A cabin door's leaf hangs on a 10 mm vertical shaft, which slides back as it turns. This block joins the shaft's bearings to a rail carriage.

Datum: the shaft's axis is z; z 0 to 3 is the steel plate that carries the rail; y is the slide's direction. In mm:
- Carriage: top face at z 16, 27 wide, centred on (−24, 10), with four M3 threads 20 × 20 apart.
- Bearings: two flanged bushes, 12 outside, 7 long overall, flange 18 × 1.
- The shaft passes the plate through a slot 18.8 wide.
- A lever turns just above, its underside at z 22.1.
- Below the plate there is room down to z −55.
- A guest's push reaches the shaft as 55 N along y, 240 below the plate.
- 3,000 a year, indoors, without lubrication.

The push acts far below the carriage, so the bearings have to stand well apart. I let a hub reach down through the slot to z −30, while its top is at z 21. The bushes' centres are then 46 mm apart, and the lower one takes 55 × 258.5 / 46 = 309 N.

That bends the hub most where it joins the flat part, at z 16: 309 × 43.5 / 443 mm³ = 30 MPa, low for cast zinc. The hub is 18 mm across at the top and tapers to about 16.4, which lets it leave the mould and gives it clearance in the slot.

A 5 mm flat part lies on the carriage. Its screws are countersunk, because the lever passes 1.1 mm above. A gusset runs down beside the carriage to stiffen the corner.

Hub, flat part and gusset in one piece suit die casting at this volume. The bore is cast small, with a draft from 11.4 mm at the top to 9.9 at the bottom. That leaves up to 2.1 mm, too much for a reamer, so a core drill first opens it to 11.8. It is then reamed through in one pass, so both bushes line up.

The model, in CadQuery:

```python
"""Hinge block A. Die cast; the bore is reamed for two bushes. The pivot is its z axis."""

import math
import cadquery as cq

CLEAR = {3: 3.4, 3.5: 4, 4: 4.5, 5: 5.5, 6: 6.6, 8: 9}  # clearance holes
SINK_D = 6.8  # countersink for ISO 10642 M3
PIVOT_X, PIVOT_Y = 188, -195
PLATE_T = 3
RAIL_X = 164
RAIL_H = 13
CARRIAGE_Y = PIVOT_Y + 10
CARRIAGE_HOLES = (20, 20)
BLOCK_Z = -30
BLOCK_T = 5
BLOCK_D = 18
BLOCK_BORE = 12
BLOCK_TOP = PLATE_T + RAIL_H + BLOCK_T


def peg(d, height, taper):
    """A round post, or the room of a hole, from the origin down; its radius shrinks by taper for each mm."""
    return cq.Solid.makeCone(d / 2, d / 2 - taper * height, height, cq.Vector(0, 0, 0), cq.Vector(0, 0, -1))


seat = PLATE_T + RAIL_H
dx, dy = RAIL_X - PIVOT_X, CARRIAGE_Y - PIVOT_Y
draft = math.degrees(math.atan(0.02))
top = cq.Workplane("XY", origin=(0, 0, BLOCK_TOP))

plate = (
    cq.Sketch()
    .polygon([(dx - 15, dy - 15), (0, -7.5), (6, 5), (dx + 15, dy + 15), (dx - 15, dy + 15), (dx - 15, dy - 15)])
    .vertices("<X or >Y")
    .fillet(3)
)
# a gusset beside the carriage
gusset = (
    cq.Sketch()
    .polygon([(dx + 14, 0), (dx + 19, 0), (dx + 19, dy + 8), (dx + 14, dy + 14), (dx + 14, 0)])
    .vertices()
    .fillet(1)
)

post = peg(BLOCK_D, BLOCK_TOP - BLOCK_Z, 0.016).translate(cq.Vector(0, 0, BLOCK_TOP))
bore = top.circle(BLOCK_BORE / 2).extrude(BLOCK_Z - BLOCK_TOP)
mouths = top.center(dx, dy).rarray(*CARRIAGE_HOLES, 2, 2)
clearance = peg(CLEAR[3] + 0.2, BLOCK_T, 0.02)
sink = peg(SINK_D, 2, 1)

block = (
    top.placeSketch(plate)
    .extrude(seat - BLOCK_TOP, taper=draft)
    .union(post)
    .union(top.placeSketch(gusset).extrude(PLATE_T + 2 - BLOCK_TOP, taper=draft))
    .cut(bore)
    .cut(mouths.eachpoint(lambda loc: clearance.moved(loc)))
    .cut(mouths.eachpoint(lambda loc: sink.moved(loc)))
)

result = block
```
